- Removable lid on the roof of a rotary indexer's motor cover. A fitter takes it off to reach the air valve and to fill the clamp's oil cup.
- One per machine, 400 machines a year.
- Datum: the centre of the roof's opening, at the roof's upper face; x along the roof, y across it.
- Opening: 168 × 102 mm. The roof is flat over 212 × 147 mm round it.
- Threaded M5 points in the roof: x −79, 0 and 79 with y ±59.5; x ±92 with y 0.
- A rubber gasket lies between, 0.8 mm thick when pressed, and needs even pressure all round.
- The oil cup's cap stays 5 mm below the roof's upper face.
- Exposed to flood coolant and chips, and handled with bare hands. No load beyond that of the screws and the gasket.

Nothing under the roof reaches up to the lid, so it can be a flat plate.  It is laser-cut from 2 mm mild steel, tumbled so that its edges are safe to handle, and painted.

- **Size:** 202 × 135 mm. It overlaps the opening by 17 mm at the ends and 16.5 mm along the sides, which gives the gasket a broad land, and it stays on the flat part of the roof.
- **Screws:** eight 5.5 mm holes for M5. Neighbouring screws are at most 79 mm apart, so the thin plate presses the gasket between them too. The two on the centre line hold down the short ends, where the corner screws alone would leave 119 mm.
- **Hole position:** 8 to 9 mm in from the lid's edge, near the middle of the overlap, so the pressure falls on both sides of each hole.
- **Corners:** 3 mm radius.

The part in CadQuery (millimetres):

```python
"""Lid. The centre of the roof's opening is at x = 301, y = 106.5 here; z = 0 is the lid's underside, which sits 0.8 above the roof."""

import cadquery as cq

CLEAR = {3: 3.4, 4: 4.5, 5: 5.5, 6: 6.6, 8: 9}


def grid(us, vs):
    return [(u, v) for u in us for v in vs]


SHEET = 2
COVER_FRONT = 33
COVER_BACK = 180
RISER = 190
COVER_END = 412
COVER_X = (RISER + COVER_END) / 2
COVER_Y = (COVER_FRONT + COVER_BACK) / 2
LID = (202, 135)
LID_PLACES = grid((COVER_X - 79, COVER_X, COVER_X + 79), (COVER_Y - 59.5, COVER_Y + 59.5)) + grid((COVER_X - 92, COVER_X + 92), (COVER_Y,))

t = SHEET
places = LID_PLACES
d = CLEAR[5]

result = (
    cq.Workplane("XY")
    .center(COVER_X, COVER_Y)
    .rect(*LID)
    .extrude(t)
    .edges("|Z")
    .fillet(3)
    .cut(cq.Workplane("XY").pushPoints(places).circle(d / 2).extrude(t))
)
```
